Background: a carrier's shell has a rolled cover over each drive wheel, open toward the vehicle's middle, where motor and electronics are. That side must be shut against thrown dirt.

Requirements, from the axle's centre at rest:
- The cover is a 1.5 mm steel strip. Its outside is a half circle of 101.5 mm radius, centred 4 mm above the axle, with straight legs down to 61 mm below the axle.
- A round bearing housing, 58 mm across, passes through this side. It moves 11.5 mm up and down with the suspension, and about 1 mm fore and aft.
- For service the whole shell is lifted straight up, while wheel, axle and housing stay on the frame.
- No load but knocks and handling.
- Two per vehicle, 600 a year.

The shell has to rise past a housing that stays put, so a closed hole is ruled out. A slot open at the bottom lets the wall lift off and drop back over the housing.

The slot is 68 mm wide, 5 more than the housing on each side. Its round top reaches 47 mm above the axle, and the housing at full rise reaches 11.5 + 29 = 40.5, so 6.5 mm remain. At rest the suspension's travel leaves more open: 47 - 29 = 18 mm above the housing, and 61 - 29 = 32 mm below it. That is about a seventh of the whole side, so the wall stops most of the dirt, but the side isn't fully shut: some can still pass above and below the housing. The brief asks for a shut side, so the wall as drawn misses it. What must be added is a strip brush along each side of the slot, 61 + 47 = 108 mm long, glued after painting to the face toward the vehicle's middle. Its bristles reach 68 / 2 = 34 mm past the slot's edge and meet in the middle; they give way to the housing as it moves and as the shell is lifted.

The outline follows the outside of the rolled cover, so the wall lies against the strip's edge and can be welded along it with no fitting. It is a flat laser-cut blank of 1.5 mm DC01 without bends, as thick as the cover it is welded to.

CAD program (build123d, mm):

```python
"""Guard wall. It shuts the wheel house toward the inside; its slot drops over the bearing housing.

The origin is the centre of the cover's half circle, 4 above the axle; y points up, and z = 0 is the face on the cover's edge.
SKIRT_Z, AXLE_Z, GUARD_Z and GUARD_SLOT_TOP are heights above the floor."""

from build123d import *

SKIRT_Z = 27
SKIN = 1.5
WHEEL_D = 176
ARCH_R = 100
GUARD_LIFT = 4
GUARD_SLOT_W, GUARD_SLOT_TOP = 68, 135  # in the guard's back wall, for the bearing housing
AXLE_Z = WHEEL_D / 2
GUARD_Z = AXLE_Z + GUARD_LIFT


def arch(plane, radius, centre=AXLE_Z):
    """An arch about a centre at this height, open to the skirt's lower edge."""
    with BuildSketch(plane) as sketch:
        with BuildLine():
            Polyline((-radius, 0), (-radius, SKIRT_Z - centre), (radius, SKIRT_Z - centre), (radius, 0))
            ThreePointArc((radius, 0), (0, radius), (-radius, 0))
        make_face()
    return sketch.sketch


crown = GUARD_SLOT_TOP - GUARD_SLOT_W / 2
with BuildPart() as part:
    with BuildSketch():
        add(arch(Plane.XY, ARCH_R + SKIN, GUARD_Z))
        with Locations((0, crown - GUARD_Z)):
            add(arch(Plane.XY, GUARD_SLOT_W / 2, crown), mode=Mode.SUBTRACT)
    extrude(amount=-SKIN)

result = part.part
```
